Please design the door that closes the battery bay under a toy quadcopter. Users open it by finger, without tools, at every charge.

Datum: body centre, z up from the body's seam, y forward. The bay's mouth is 28.2 mm wide and runs from y −30.6 to y 30.1, with its rim at z −16.6. Ribs in the bay stop the door's inner face at z −15.6. There a foam pad 1.5 mm thick is stuck on, to press the pack, whose underside is at z −14.6.

A 1.4 mm screw along x is the pivot, at y 32, z −18.5, in two lugs with 8.5 mm between them. Between these lugs the shell has three ribs to stop the open door, at x −3, 0 and 3; they run from y 31.1 to y 36.1, with their undersides at z −16.6. The rear wall has a recess 8 mm wide above a ledge at z −11.4. The ceiling, at z −7.1, is open over 13 x 6 mm at the rear, with room up to z −2.5. The door must open past 90° and stop by itself. The pack warms in use. 100,000 a year.

The door must stay flat against the foam and spring open many times. ABS does both: it is stiffer than polypropylene, so a 1 mm plate is enough, and it moulds well with a snap.

The plate is 60.2 x 27.7 mm, about 0.25 mm clear of the bay's mouth. Three outside ribs run back from the hinge, where they are 5.4 mm deep. Fourteen slots let warm air out.

The latch is a bow 1.3 mm thick and 12 mm wide. It rises through the open ceiling and comes down again, which gives a long spring in a short space. Its outer leg carries a 7 mm wide barb that catches the ledge, and ends in a finger tab. I estimate about 4 N to free it; to be tested.

The knuckle is 7.8 mm wide at its narrowest and turns on the screw in a 1.6 mm hole. A heel below it meets the body at 94° and stops the door.

The part in CadQuery (millimetres):

```python
"""Battery door."""

import math
import cadquery as cq

DRAFT = 0.7
BAY_W = 28
BAY_FRONT = 30
BAY_REAR = -30.5
BAY_RIM = -16.6
BAY_CORNER = 1.5
BAY_L, BAY_Y = BAY_FRONT - BAY_REAR, (BAY_FRONT + BAY_REAR) / 2
DOOR_T = 1
DOOR_GAP = 0.15
DOOR_SLOTS = 7
DOOR_SLOT_PITCH = 5
DOOR_RIB = 5.4
DOOR_RIB_PITCH = 3
HINGE_Y = BAY_FRONT + 2
HINGE_Z = -18.5
HINGE_R = 1.7
KNUCKLE_W = 8
HEEL = 3.5
HINGE_CLEAR_D = 1.6
DOOR_W, DOOR_FRONT = BAY_W - 2 * DOOR_GAP, BAY_FRONT - DOOR_GAP
LATCH_W = 12
LATCH_T = 1.3
LATCH_TOP = -2.8
LEDGE = -11.4
BARB = 0.6
BARB_W = 7


def pad(length, width, tip, root, draft=DRAFT):
    """A rib or block, length x width at the height tip, and drafted toward the height root."""
    grow = abs(root - tip) * math.tan(math.radians(draft))
    return (
        cq.Workplane(cq.Plane((0, 0, root), (1, 0, 0), (0, 0, tip - root)))
        .rect(length + 2 * grow, width + 2 * grow)
        .extrude(abs(root - tip), taper=draft)
    )


inner, rear, knee = BAY_RIM + DOOR_T, BAY_REAR, LATCH_TOP - LATCH_T - 0.5
door = (
    cq.Workplane("XY", origin=(0, BAY_Y, BAY_RIM))
    .rect(DOOR_W, BAY_L - 2 * DOOR_GAP)
    .extrude(DOOR_T)
    .edges("|Z")
    .fillet(BAY_CORNER)
)
notch = cq.Workplane("XY", origin=(0, rear, BAY_RIM)).rect(LATCH_W + 2, 2 * 4.6).extrude(DOOR_T)
slots = (
    cq.Workplane("XY", origin=(0, 3, BAY_RIM))
    .rarray(2 * KNUCKLE_W, DOOR_SLOT_PITCH, 2, DOOR_SLOTS)
    .slot2D(5.5, 1.6)
    .extrude(DOOR_T)
)
door = door.cut(notch).cut(slots)

# three ribs, which run out from the knuckle
ribs = (
    cq.Workplane("YZ")
    .polyline([
        (rear + 8, BAY_RIM),
        (DOOR_FRONT - 5, BAY_RIM - DOOR_RIB),
        (HINGE_Y + 1, BAY_RIM - DOOR_RIB),
        (DOOR_FRONT - 1, BAY_RIM),
    ])
    .close()
    .extrude(KNUCKLE_W, both=True)
)
for k in (-1, 0, 1):
    rib = pad(DOOR_T, 80, BAY_RIM - DOOR_RIB - 1, BAY_RIM).translate((k * DOOR_RIB_PITCH, 0, 0))
    door = door.union(ribs.intersect(rib))

# the latch: a springy bow, whose outer leg has the barb and ends in a finger tab
latch = (
    cq.Workplane("YZ")
    .polyline([
        (rear + 4 + LATCH_T, knee),
        (rear + 4.3 + LATCH_T, inner),
        (rear + 4.3 + LATCH_T, BAY_RIM),
        (rear + 4.3, BAY_RIM),
        (rear + 4, knee),
    ])
    .threePointArc((rear + 3.5, LATCH_TOP - LATCH_T), (rear + 3, knee))
    .polyline([
        (rear + 0.15 + LATCH_T, BAY_RIM),
        (rear + 0.1 + LATCH_T, BAY_RIM - 1.8),
        (rear + 0.1, BAY_RIM - 1.8),
        (rear + 0.1, BAY_RIM),
        (rear + 0.15, LEDGE - 0.05),
        (rear - BARB - 0.1, LEDGE + 0.4),
        (rear - BARB - 0.1, LEDGE + 0.8),
        (rear + 1, LEDGE + 3.4),
        (rear + 3 - LATCH_T, knee),
    ], includeCurrent=True)
    .threePointArc((rear + 3.5, LATCH_TOP), (rear + 4 + LATCH_T, knee))
    .close()
    .extrude(LATCH_W / 2 + 1, both=True)
)
door = door.union(latch.intersect(pad(LATCH_W, 80, LATCH_TOP + 1, BAY_RIM - 2)))
barb_ends = (
    cq.Workplane("XY", origin=(0, rear + 0.15 - 2, LEDGE - 0.1))
    .pushPoints([(way * (BARB_W / 2 + 2), 0) for way in (1, -1)])
    .box(4, 2, 4, centered=(True, False, False))
)
door = door.cut(barb_ends)

# the knuckle, with a heel that stops the open door on the shell's ribs
knuckle = (
    cq.Workplane("YZ", origin=(0, HINGE_Y, HINGE_Z))
    .circle(HINGE_R)
    .extrude(KNUCKLE_W / 2 + 1, both=True)
    .polyline([
        (-5.5, 2.4),
        (-5.5, 1.9),
        (-HINGE_R, -0.4),
        (0.2, -HEEL),
        (HINGE_R - 0.05, -HEEL),
        (HINGE_R, 0),
        (0, HINGE_R),
        (DOOR_FRONT - HINGE_Y, HINGE_R),
        (DOOR_FRONT - HINGE_Y, 2.4),
    ])
    .close()
    .extrude(KNUCKLE_W / 2 + 1, both=True)
)
pin_hole = (
    cq.Workplane("YZ", origin=(0, HINGE_Y, HINGE_Z))
    .circle(HINGE_CLEAR_D / 2)
    .extrude(KNUCKLE_W, both=True)
)
knuckle = knuckle.cut(pin_hole)
door = door.union(knuckle.intersect(pad(KNUCKLE_W - 0.2, 80, HINGE_Z - HEEL - 1, inner)))

result = door
```
